- Supports the rear end of a hose tray above a shelf on an underwater vehicle.
- From the shelf's top to the tray's underside: 214.8 mm.
- Shelf: 9.5 mm aluminium plate with a 6.6 mm hole, reached from below before the hydraulic unit is mounted. On one side of the vehicle the unit's reservoir then lies 6 mm under the plate and covers the hole.
- Tray: 4.8 mm aluminium plate with a 6.6 mm hole on the same vertical axis, in an ear of 9 mm radius. It is taken off from above whenever the hull comes out, while the support stays.
- Two other points hold the tray farther forward.
- Someone will pull on the hoses: allow 100 N sideways at the top.
- Immersed in sea water.
- Four a year.

The tray has to come off while its support stays put, so each end gets its own screw. A round bar with two spanner flats does this: 6061-T6, 16 mm across and 214.8 long, faced on a lathe and tapped M6, 18 mm deep, at both ends. It is the same metal as both plates, so there is no galvanic couple apart from the screws.

The diameter fits inside the tray's 18 mm ear. With the tray unscrewed, 100 N at the top gives 21.5 N m at the foot. An M6 screw pulled to about 6 kN keeps the post from tipping up to 6 × 7.5 = 45 N m, though one edge begins to lift at about 13. In the bar itself that moment is only about 55 MPa.

A 0.5 mm chamfer at each end keeps burrs off the faces. A tube with one long screw would save drilling, but would fall over each time the tray came off.

A plain round bar would have nothing for a spanner to hold. In sea water a stainless screw can seize in aluminium; undoing the top one would then turn the post and loosen the foot's screw, which the reservoir covers on one side. So the bar has two milled flats, 13 mm across and 12 long, that start 20 mm below its top, clear of the thread. A spanner on them holds the post while the top screw is undone. The foot's screw needs a hexagon head, which is 4 mm high and leaves 2 mm to the reservoir; a socket head is 6 high and leaves nothing.

CAD program (OpenSCAD, mm):

```openscad
// Tray post.

$fn = 96;
eps = 0.01;

PLATE = 9.53;
LOW = 110;
RING_GAP = 350;
HIGH = LOW + RING_GAP;
ARM_TOP = 250;
TRAY_Z = HIGH + PLATE / 2;
TRAY_POST_D = 16;
TRAY_POST_H = TRAY_Z - ARM_TOP;
TRAY_POST_OUT = [
    [TRAY_POST_D / 2 - 0.5, 0],
    [TRAY_POST_D / 2, 0.5],
    [TRAY_POST_D / 2, TRAY_POST_H - 0.5],
    [TRAY_POST_D / 2 - 0.5, TRAY_POST_H]
];
TRAY_POST_TAP = [6, 1, 18];  // size, pitch, depth
TRAY_POST_FLATS = [13, 12, 20];  // for a spanner: width across, length, distance below the top


// A tapped hole going up from the origin; threads stand at their major diameter.
module tapped(size, pitch, depth) {
    translate([0, 0, -eps]) {
        cylinder(d = size - pitch, h = depth + 2 * pitch + eps);
        cylinder(d = size, h = depth + eps);
    }
}

module tray_post_tap() {
    tapped(TRAY_POST_TAP[0], TRAY_POST_TAP[1], TRAY_POST_TAP[2]);
}

module post() {
    across = TRAY_POST_FLATS[0];
    long = TRAY_POST_FLATS[1];
    down = TRAY_POST_FLATS[2];

    difference() {
        rotate_extrude()
            polygon(concat([[0, 0]], TRAY_POST_OUT, [[0, TRAY_POST_H]]));

        tray_post_tap();
        translate([0, 0, TRAY_POST_H])
            rotate([180, 0, 0])
                tray_post_tap();

        for (s = [1, -1])
            translate([0, s * (across + 5) / 2, TRAY_POST_H - down - long / 2])
                cube([TRAY_POST_D, 5, long], center = true);
    }
}

post();
```
